Rain and grit must not enter the servo where its lead plugs in. This part fills the gap between plug and case, and guides the plug into a socket that may sit a little off.

The port in the end wall is 9.0 x 3.4 mm with 0.65 mm corners. The socket's face lies 3.4 mm inside the outer surface. The plug is 7.9 x 2.6 mm, with its two lower corners bevelled by 0.6 mm so that it enters one way only. People pull it out by hand, often, and the part must stay behind.

Inside, the wall curves: radius 9 mm about a point 10 mm in from the outer surface. Screw bosses fill the corners beside the port up to 0.15 mm above its middle. The part goes in before the case is closed. 3,000 a year.

Sealing a hard plug in a hard port, with some offset between them, takes something soft, so this is a silicone moulding of 50 Shore A.

The outside is 9.1 x 3.5 mm, which the port squeezes by 0.05 mm a side. The bore follows the plug's outline, bevels included, and is 0.05 mm a side smaller, so it grips all round and keeps the plug's one-way key. The walls are 0.5 to 0.65 mm thick. The length of 3.4 mm runs from the socket's face to flush with the case, and a 0.2 mm chamfer at the outer mouth leads the plug in.

Friction alone could let the sleeve come out with the plug. Two ears, 0.7 mm wide, therefore catch behind the wall. Their outer faces slope to suit its curve, and they sit in the upper half only, clear of the screw bosses.

CAD program (CadQuery, mm):

```python
"""Grommet. Lines the port, butts on the socket and grips the plug. Its inner end lies at z = 0, Z points out of the case and +Y is up, and its ears catch behind the wall"""

import cadquery as cq

case_l = 40
socket_x = 16.6
socket_w = 9.1
socket_h = 3.5
plug_w = 7.9
plug_h = 2.6
plug_key = 0.6
grommet_r, grommet_squeeze, grommet_lead_in = 0.7, 0.05, 0.2  # squeezed this much by the port, and again by the plug
ear_out, ear_h, ear_tip_l, ear_root_l = 0.7, 1.5, 0.6, 1.1  # the grommet's ears, which pass over the screw bosses


def plug_outline(more):
    """The lead's plug with its two keying bevels, and more all round."""
    return (
        cq.Sketch()
        .rect(plug_w + 2 * more, plug_h + 2 * more)
        .vertices("<Y")
        .chamfer(plug_key)
        .reset()
    )


length, side = case_l / 2 - socket_x, socket_w / 2
body = (
    cq.Workplane("XY")
    .rect(socket_w, socket_h)
    .extrude(length)
    .edges("|Z")
    .fillet(grommet_r)
)

ear = [(side, ear_root_l), (side + ear_out, ear_tip_l), (side + ear_out, 0)]
ears = (
    cq.Workplane("XZ", origin=(0, socket_h / 2, 0))
    .polyline([(-x, z) for x, z in ear] + ear[::-1])
    .close()
    .extrude(ear_h)
)

plug = cq.Workplane("XY").placeSketch(plug_outline(-grommet_squeeze)).extrude(length)

result = (
    body.union(ears)
    .cut(plug)
    .faces(">Z")
    .edges(cq.selectors.BoxSelector((-plug_w / 2, -plug_h / 2, 0), (plug_w / 2, plug_h / 2, length + 1)))
    .chamfer(grommet_lead_in)
)
```
